- Carries three suction pads out from the centre frame of a crane-hung glass lifter. It must come off for transport.
- Datum: the lifter's centre, with x outwards along the arm.
- It plugs into a socket 61 mm wide and 62 mm high inside, whose mouth is at x = 240. A 13.8 mm pin crosses the socket horizontally at x = 180, 30 mm above its floor.
- An M12 bolt comes up through the socket's floor at x = 120 and pulls the tail down. Its nut block is 40 x 50 x 15 mm.
- Pads hang from sleeves 62 mm wide inside and 80 mm long, on 13.8 mm horizontal pins at x = 310, 600 and 890, level with the socket pin.
- Room: from x = 50 to x = 1025.
- Load: 905 N at each pad when they share it evenly, downwards or sideways. Under a pane lying flat, one pad can take up to 1.8 kN of the arm's 2.7 kN.
- Used outdoors. 240 a year.

Evenly loaded, the three pads bend the arm with 905 x (70 + 360 + 650) mm = 977 N m at the socket's mouth, either downwards or sideways. At worst the outer pad takes 1,800 N and the middle one the other 915 N: 1,800 x 650 + 915 x 360 = 1,500 N m, downwards. A square tube suits both directions. 60 x 60 x 4 in S355 has a section modulus of about 14,500 mm³, so it sees at most 103 MPa, and the outer pad sinks about 2.6 mm, with the bending inside the socket included.

The 60 mm outside leaves 0.5 mm each side in the socket and 1 mm in the sleeves. Inside, 52 mm is clear for the nut block, which goes in through the open end and is welded to the floor. But the tube has 4 mm inner corners, as bought tube does, and on these the block's sharp edges would ride 1.4 mm above the floor. So the block's designer is asked for a 4 mm chamfer on its two lower edges along the arm, with which it lies flat.

The tube is sawn to 835 mm, from x = 95 to 930, so it ends flush with the outer sleeve. Four 14.5 mm holes cross it at mid-height, where a downward load stresses the walls least, and give the pins 0.7 mm of play. A fifth, through the bottom wall only, lets the tail bolt in. All are drilled in a jig, then the arm is powder-coated.

The part in OpenSCAD (millimetres):

```openscad
// Arm. x = 0 is its tail end, 95 mm out from the lifter's centre; z = 0 is the tube's axis, level with the pins.

$fn = 96;

PAD_X = [310, 600, 890];
ARM = 60;
ARM_WALL = 4;
ARM_R = 8;               // as bought tube has it; leaves 4 mm inside
ARM_FROM = 95;
ARM_TO = 930;
TAIL_X = 120;
SOCKET_PIN_X = 180;
PIN_HOLE = 14.5;

module rounded_square(size, r) {
    offset(r = r)
        square(size - 2 * r, center = true);
}

module tube() {
    rotate([90, 0, 90])
        linear_extrude(ARM_TO - ARM_FROM)
            difference() {
                rounded_square(ARM, ARM_R);
                rounded_square(ARM - 2 * ARM_WALL, ARM_R - ARM_WALL);
            }
}

difference() {
    tube();

    // pin holes, across through both walls
    for (x = concat([SOCKET_PIN_X], PAD_X))
        translate([x - ARM_FROM, 0, 0])
            rotate([90, 0, 0])
                cylinder(h = 2 * ARM, d = PIN_HOLE, center = true);

    // tail hole, through the bottom wall only
    translate([TAIL_X - ARM_FROM, 0, -ARM])
        cylinder(h = ARM, d = PIN_HOLE);
}
```
